On the front of a measuring machine's granite table stands an upright block. Operators square small fixtures against its face before measuring. The face wears and gets knocked, so it is a separate, replaceable piece: the jaw.

The datum is the block's front face, 112 wide × 122 high, and its vertical centre line.
- Two clamp bars, 10 mm thick, are screwed to the face left and right. Their inner edges are 30.5 mm from the centre line. Behind, against the block, each is rebated 5 mm deep out to 35.1 mm.
- A 5 mm dowel stands 8 mm out of the face, on the centre line at half height.
- The bars' screw heads stand 6 mm out of them. The working face must not lie behind these heads, over the block's full height.
- Hand forces reach 100 N.
- 120 a year.

The jaw is held like a slide in a groove: the bars hold a flange at its back, and its front stays free of screws.

The flange is 70 mm wide and 5.1 mm deep, so it fills the rebates with 0.1 mm of play at each side. The rebates are 5 mm deep, and a flange of just that depth, milled slightly thin, would leave the jaw loose. The flange is held to ±0.03 mm after anodising, and the bars' designer is asked to hold the depth of the rebates to ±0.03 mm too; the flange then stands 0.04 to 0.16 mm out of the rebates, and the bars press it to the block. The body in front of it is 60 mm wide, 0.5 mm clear of each bar. It is 17 mm deep, which puts the working face 1 mm in front of the bars' screw heads, or about 0.9 mm once the flange has lifted the bars a little. At 16 mm the face would be no more than level with the heads, and the first wear, or a body milled slightly thin, would put it behind them. The height is the block's full 122 mm.

A 5.1 mm hole, 10 mm deep, in the back at half height takes the dowel and stops the jaw from sliding up or down. The 100 N of hand force goes straight into the block behind.

6061-T6 is milled from a sawn block, with flange and face parallel. Black anodising gives a harder skin against rubbing.

CAD program (FreeCAD, mm):

```python
"""Reference jaw."""

import FreeCAD as App
import Part
from FreeCAD import Vector

FRONT = Vector(0, -1, 0)
BLOCK_BODY = (112, 44, 122)
BLOCK_JAW = (60, 17)  # its face stands in front of the bars' screw heads
JAW_FLANGE = (70, 5.1)  # 0.1 deeper than the bars' rebates, so that they press it to the block; depth +-0.03


def block(width, depth):
    """A full-height block, centred on X, with its back at Y = 0."""
    return Part.makeBox(width, depth, BLOCK_BODY[2], Vector(-width / 2, -depth, 0))


piece = block(*BLOCK_JAW).fuse(block(*JAW_FLANGE)).removeSplitter()
piece = piece.cut(Part.makeCylinder(5.1 / 2, 10, Vector(0, 0, BLOCK_BODY[2] / 2), FRONT))

result = piece
Part.show(result)
```
